Where the two halves of a model airplane's soft wing meet, something has to carry the front of the body from the wing's spar. That is this part, 10,000 a year. In the centre plane, with y aft from the leading edge and z up from the belly, the spar is a 5 mm tube crossing at y = 28, z = 76.6.

The body hangs by the underside of its roof, at z = 70.5, between y = -11 and 2. The body's rear is held separately by screws at y = 87. Take 17.5 N downwards on the part's nose, a little more than the whole lift of a 3 g pull-up, which is 16 N, as a safe upper limit. The part is buried between the wing halves, which can be recessed for it; it should stay below z = 84 to remain covered.

The load enters about 30 mm ahead of the spar and the space between the wing halves is narrow, so a thin plate on edge is the natural form. It is laser cut from 2 mm plywood and glued between the halves.

A hole of 5.2 mm threads it on the spar. Ahead of that a nose 7 mm high reaches to y = -9, its upper edge at z = 70.5 under the body's roof. With 17.5 N in the middle of that contact, the nose bends where the plate steps up at y = 3: 17.5 x 5.5 = 96 N mm on 16 mm³, or 6 MPa. At the spar's hole it would be about 11 MPa if the glued foam gave no help.

Behind the step the plate rises to z = 82 and runs back to y = 38, which leaves wood all round the spar and a broad face for glue. The nose's corners are cut off so that it finds its way under the roof.

CAD program (build123d, mm):

```python
"""Root rib. Glued between the wing's halves, threaded on the spar; its nose is the core of the wing's foam tongue, which reaches under the body's roof. Its x and y are the airplane's y and z."""

from build123d import *

GLUE = 0.1                      # room for glue
PLY = 2
TONGUE_Y = -9
TONGUE_Z = (63.5, 70.5)
ROOT_RIB_Y, ROOT_RIB_Z = (6, 38), (71, 82)  # the plywood rib that hangs the tongue on the spar
SPAR_D = 5
SPAR_Y = 28
SPAR_Z = 76.6


def root_rib_back(grow=0.0):
    """The root rib's upper edge in y and z, from its rear end to the tongue."""
    (front, rear), (low, high), top = ROOT_RIB_Y, ROOT_RIB_Z, TONGUE_Z[1]
    return [(rear + grow, low), (rear + grow, high - 3 + grow), (rear - 3 + grow, high + grow), (front + 3 - grow, high + grow),
            (front - grow, high - 3 + grow), (front - grow, top + 3 + grow), (front - 3 - grow, top + grow)]


low, high = TONGUE_Z
with BuildPart() as p:
    with BuildSketch():
        Polygon(*root_rib_back(), (TONGUE_Y + 2, high), (TONGUE_Y, high - 1.5), (TONGUE_Y, low + 1), (TONGUE_Y + 1, low), (12, low), align=None)
        with Locations((SPAR_Y, SPAR_Z)):
            Circle(SPAR_D / 2 + GLUE, mode=Mode.SUBTRACT)
    extrude(amount=PLY)

result = p.part
```
